- Closes the outside of a track unit on a robot mower and keeps knocks and branches off the axle ends. A dealer takes it off to tension the track.
- Datum: the sprocket axis, x toward the idler, z up.
- It lies on the edges of a channel's two flanges, at z = ±48, from x = -30 to 408.
- Four M4 threaded posts end flush with those edges, at x = 60.5 and 316.5, z = ±35.
- Behind it are the sprocket shaft's 30 mm cap at x = 0 and the idler's 40 mm washer, which may stand anywhere from x = 342 to 382. The idler's axle comes out through that washer and ends 0.5 mm short of the flanges' edges.
- The track runs round it. The band's inner face is 94 mm from the two axes, at x = 0 and 377, and its edge stands 3 mm further out than the flanges.
- Needed: 8,000 a year.

A flat plate does this job, because the flanges already give it a straight seat. It clears the end of the idler's axle by only 0.5 mm, so a hard knock there bends the plate onto the axle. About 500 N is enough, so against hard knocks the part as drawn misses the brief. The plate must become 3 mm thick: it then takes 3.4 times the force, about 1700 N, before it touches, and its face comes level with the edge of the track. I cut it by laser from 2 mm S235 and powder coat it. There is no bend and no tool. At 2 mm its face lies 1 mm inside the edge of the track, so the rubber meets a wall before the plate does. Only the screw heads stand out: they are 4 mm high and reach 3 mm past the rubber, so on a flat wall they touch first.

The outline is a slot shape, 486 x 104 mm, centred between the two axes. Along its straight sides it overlaps the flanges by 4 mm above and below; at the round ends the last 8 mm or so of the flanges stick out from under it, by up to 4.5 mm. It hides the shaft's cap and the idler's washer in every position. The round ends follow the track, and about 40 mm stay free to the band all round, so mud can fall out and nothing touches. Four 4.5 mm holes take M4 screws, which are all that a dealer has to undo to take it off.

The part in CadQuery (millimetres):

```python
"""Side cover."""

import math
import cadquery as cq

CLEAR = {3: 3.4, 4: 4.5, 5: 5.5, 6: 6.6, 8: 9, 10: 11}  # ISO 273 clearance holes
THIN = 2
TEETH = 12
LUGS = 27
PITCH_R = 96
LUG_PITCH = 2 * math.pi * PITCH_R / TEETH
WHEELBASE = (LUGS - TEETH) / 2 * LUG_PITCH
COVER_Y, COVER_LENGTH, COVER_HEIGHT = 280, 486, 104
COVER_SCREWS = [(WHEELBASE / 2 + x, z) for x in (-128, 128) for z in (-35, 35)]
SIDE_VIEW = "XZ"  # sketch in (x, z); its normal is -y

result = (
    cq.Workplane(SIDE_VIEW)
    .workplane(offset=-COVER_Y)
    .pushPoints([(WHEELBASE / 2, 0)])
    .slot2D(COVER_LENGTH, COVER_HEIGHT)
    .pushPoints(COVER_SCREWS)
    .circle(CLEAR[4] / 2)
    .extrude(-THIN)
)
```
